- Two lead batteries, 8 kg each, must stay on their tray when a tracked machine drops off a ledge. Reckon with 3 g upward, or 470 N for both.
- Datum: the tray's top face, midway between the batteries; Y across the machine, mm.
- The batteries stand side by side, together 350 wide across Y and 125 high. Each is 166 long.
- Foam pads, 6 thick and squeezed to 4, go on top at Y ±87.5.
- The tray has holes for M6 at Y ±198. A fuse begins at Y 235.
- The terminals stand 59 to 73 behind the batteries' middle and must stay clear.
- A battery lead, 11 thick, and an actuator's lead, 5 thick, need something to be tied to on their way across.
- 300 a year.

One strap over both batteries needs only two bolts, and no fixing has to fit between them. It is a laser-cut strip of S235 with four folds: a bridge with a foot on each side.

The legs leave 0.75 mm beside the batteries, so they also stop them from sliding sideways. The bridge lies 129 mm above the tray, which squeezes the pads to 4 mm when the feet are bolted down.

Shock sets the thickness. Each pad pushes up with 235 N, 90 mm from the leg, or 21 N m. At 40 mm wide and 4 mm thick the section modulus is 107 mm³ and the stress about 200 MPa, under the yield of 235. A 3 mm strip would reach about 350 MPa and stay bent.

The 40 mm width keeps well clear of the terminals and gives the leads a flat bed for their cable ties. Powder coating protects the steel.

CAD program (build123d, mm):

```python
"""Battery strap."""

from build123d import *

SIDES = (-1, 1)  # right, left
LIGHT = 3
PLATE = 4
CLEAR = {3: 3.4, 4: 4.5, 5: 5.5, 6: 6.6, 8: 9, 10: 11, 12: 13.5}  # clearance holes, ISO 273
FRONT_TUBE = (40, 50, 3)
FRONT_TUBE_AT = (355, 175)
BATTERY = (166, 175, 125)
BATTERY_Y = 87.5
TRAY_Z = FRONT_TUBE_AT[1] + FRONT_TUBE[1] / 2 + LIGHT
STRAP_W = 40
STRAP_SCREW_Y = 198
PAD_GAP = 4
STRAP_Z = TRAY_Z + BATTERY[2] + PAD_GAP
UP = (Align.CENTER, Align.CENTER, Align.MIN)
CUT = Mode.SUBTRACT


def folded(plane, line, gauge, radii=None):
    """The section of a folded sheet: one face follows the line, and the metal lies on its left. The inside radius is the gauge, or what radii gives for a corner."""
    points = [Vector(p) for p in line]
    lefts = [(b - a).normalized().rotate(Axis.Z, 90) for a, b in zip(points, points[1:])]
    others = [p + (m + n) * (gauge / (1 + m.dot(n))) for p, m, n in zip(points, lefts[:1] + lefts, lefts + lefts[-1:])]
    with BuildSketch(plane) as section:
        Polygon(*points, *others[::-1], align=None)
        for k in range(1, len(points) - 1):
            outside, inside = (points, others) if lefts[k - 1].cross(lefts[k]).Z > 0 else (others, points)
            radius = (radii or {}).get(line[k], gauge)
            fillet(section.vertices().sort_by_distance(outside[k])[0], radius + gauge)
            fillet(section.vertices().sort_by_distance(inside[k])[0], radius)
    return section.sketch


def both_sides(points):
    """An outline from its left half, given from the outside inward."""
    return [(-y, z) for y, z in points] + points[::-1]


with BuildPart() as strap:
    leg = BATTERY_Y + BATTERY[1] / 2 + 0.75
    extrude(folded(Plane.YZ, both_sides([(STRAP_SCREW_Y + 12, 0), (leg, 0), (leg, STRAP_Z - TRAY_Z)]), PLATE), amount=STRAP_W / 2, both=True)
    with Locations(*[(0, s * STRAP_SCREW_Y) for s in SIDES]):
        Cylinder(CLEAR[6] / 2, PLATE, align=UP, mode=CUT)

result = strap.part
```
